The front of a drone's cargo box, 258 mm wide over its 2 mm sides and 240 mm high between shelf and floor, needs a door that opens sideways and keeps rain off the load, which is lashed down and doesn't lean on it. The sides end 2 mm behind the floor's front edge, and the door shuts against them. From the opening's centre, a bought hinge is riveted on 119 mm to the right, at 30 and 90 mm above and below, and a bought bolt 96.5 and 115.5 mm to the left, at 56 and 106 mm up, all with 3.2 mm rivets; a cross-shaped stiffener is bonded to the inner face later. Fifty a year are wanted, as light as is sensible.

With the load lashed and a cross bonded on behind, the door itself only has to cover the opening and hold eight rivets. A flat laser-cut sheet does that. Folded edges would stiffen it too, but they would take room in the opening and leave twisting mostly to the cross anyway.

It measures 256 × 238 mm. That leaves 1 mm above and below, so that it swings past shelf and floor without rubbing; at left and right it ends 1 mm inside the box's outer faces and laps the sides' edges by 1 mm. The gap lets some spray through, so the box is rainproof rather than watertight.

The sheet is 2 mm 5052-H32 and weighs about 0.33 kg. The corners have a 2 mm radius so that they don't cut hands. The rivet holes are 3.3 mm, cut with the outline, which places hinge and bolt to each other without a jig.

The part in FreeCAD (millimetres):

```python
"""Door."""

import FreeCAD as App
import Part
from FreeCAD import Vector

PANEL_T = 2
PANEL_CORNER = 2
CARGO_W = 258
CARGO_H = 240
SMALL_RIVET_D = 3.2
SMALL_RIVET_HOLE = SMALL_RIVET_D + 0.1
HINGE_HOLE_X = 10
HINGE_RIVETS = [-90, -30, 30, 90]
DOOR_GAP = 1
LATCH_X = -106
LATCH_RIVETS = [(sx * 9.5, z) for sx in (-1, 1) for z in (-14, -64)]


def round_holes(points, d):
    return [Part.makeCylinder(d / 2, PANEL_T + 2, Vector(x, y, -1)) for x, y in points]


def panel_blank(width, length, *holes):
    """A flat panel; holes are (points, diameter)."""
    blank = Part.makeBox(width, length, PANEL_T, Vector(-width / 2, -length / 2, 0))
    corners = [e for e in blank.Edges if e.BoundBox.ZLength > PANEL_T / 2]
    blank = blank.makeFillet(PANEL_CORNER, corners)
    for points, d in holes:
        blank = blank.cut(round_holes(points, d))
    return blank


DOOR_LATCH_RIVETS = [(LATCH_X + x, CARGO_H / 2 + z) for x, z in LATCH_RIVETS]
DOOR_HINGE_RIVETS = [(CARGO_W / 2 - HINGE_HOLE_X, z) for z in HINGE_RIVETS]


def door_blank():
    return panel_blank(CARGO_W - 2 * DOOR_GAP, CARGO_H - 2 * DOOR_GAP, (DOOR_LATCH_RIVETS + DOOR_HINGE_RIVETS, SMALL_RIVET_HOLE))


result = door_blank()
Part.show(result)
```
